A robot's base reducer is driven through a hollow shaft, 30 mm outside, with a 3 mm key and no shoulder or thread at its end. It needs a pulley for a 9 mm wide HTD 5M belt from an equal pulley 57.5 mm away, which has its one flange on the side away from the reducer, the belt's middle lying 4 mm in from the shaft's end; a seal housing ends 11 mm in from there, and a cable tube of 23.4 mm comes out through the shaft and must stay untouched. The belt passes up to 1.4 N·m at 3,650 rpm, and 400 arms are built a year.

With a 30 mm shaft the teeth are decided from the inside. The keyway reaches a radius of 16.4 mm. With 24 teeth the grooves would go down to 16.3 mm and break into it. With 28 they stop at 19.5 mm and leave 3 mm of metal. The belt is then 115 + 140 = 255 mm long, a whole 51 pitches.

The shaft offers nothing to clamp against, so the pulley is shrunk on. Its bore is 29.97 mm; warmed by 120 °C, aluminium opens it by about 0.08 mm. A lip 1 mm thick inside the outer end stops against the shaft and sets the position. Its 28 mm opening clears the cable tube.

I turn it from 6061, mill the grooves and broach the keyway. There is one flange only, on the seal's side, so that the grooves can be milled from the open end and the belt slipped on there. The pulley starts 1 mm clear of the seal housing.

The part in FreeCAD (millimetres):

```python
"""Pulley 28T bore 30. z = 0 is the flanged end, toward the seal housing; the shaft's end meets the lip at z = 10."""

import math
import FreeCAD as App
import Part
from FreeCAD import Vector

SHRINK = 0.03  # a pulley's bore under the size of a hollow shaft
BELT_PITCH = 5
BELT_LINE = 0.57
GROOVE_DEEP, GROOVE_R, TIP_R, TIP_ASIDE = 2.2, 1.6, 0.45, 2.07  # HTD 5M groove: depth, root radius, tip radius and how far aside that one's centre lies
teeth, belt, shaft = 28, 9, 30
rim, long = belt + 1, belt + 2


def tangents(circles):
    """For each circle of a chain: centre, radius, and the bearings at which the outline meets and leaves it."""
    leave = []
    for (x0, y0, r0), (x1, y1, r1) in zip(circles, (*circles[1:], circles[0])):
        leave.append(math.atan2(y1 - y0, x1 - x0) - math.acos((r0 - r1) / math.hypot(x1 - x0, y1 - y0)))
    chain = []
    for (x, y, r), start, end in zip(circles, (leave[-1], *leave), leave):
        sweep = (end - start) % math.tau if r > 0 else -((start - end) % math.tau)
        chain.append((Vector(x, y, 0), r, start, start + sweep))
    return chain


def outline(shape):
    """The closed wire of an outline."""
    arcs = [[c + Vector(math.cos(a), math.sin(a), 0) * r for a in (a0, (a0 + a1) / 2, a1)]
            for c, r, a0, a1 in tangents(shape)]
    edges = []
    for arc, after in zip(arcs, arcs[1:] + arcs[:1]):
        edges += [Part.Arc(*arc).toShape(), Part.makeLine(arc[2], after[0])]
    return Part.Wire(edges)


def pulley_radius(teeth):
    return teeth * BELT_PITCH / math.tau - BELT_LINE


def pulley_blank():
    """On a hollow shaft, which has no shoulder, a lip in the bore stops at the shaft's end."""
    tip, lip, bore = pulley_radius(teeth), shaft / 2 - 1, (shaft - SHRINK) / 2
    profile = [(lip, long), (lip, long - 1), (bore, long - 1), (bore, 0.3), (bore + 0.3, 0),
               (tip + 2, 0), (tip + 2, 0.8), (tip, 1), (tip, long - 0.3), (tip - 0.3, long)]
    points = [Vector(r, 0, z) for r, z in profile]
    face = Part.Face(Part.makePolygon(points + points[:1]))
    return face.revolve(Vector(0, 0, 0), Vector(0, 0, 1), 360)


def pulley_groove(teeth):
    """The outline of one groove on the x axis: root, tip round, two turns in the air, tip round."""
    tip = pulley_radius(teeth)
    x = math.sqrt((tip - TIP_R) ** 2 - TIP_ASIDE ** 2)
    return ((tip - GROOVE_DEEP + GROOVE_R, 0, GROOVE_R), (x, -TIP_ASIDE, -TIP_R), (x + 2.2, -TIP_ASIDE, GROOVE_R),
            (x + 2.2, TIP_ASIDE, GROOVE_R), (x, TIP_ASIDE, -TIP_R))


def keyway():
    wide, deep = 3, 1.4
    return Part.makeBox(shaft / 2 + deep, wide, long, Vector(0, -wide / 2, 0))


groove = Part.Face(outline(pulley_groove(teeth))).extrude(Vector(0, 0, rim))
groove.translate(Vector(0, 0, 1))
grooves = [groove.rotated(Vector(0, 0, 0), Vector(0, 0, 1), i * 360 / teeth) for i in range(teeth)]

result = pulley_blank().cut(grooves).cut(keyway()).removeSplitter()
Part.show(result)
```
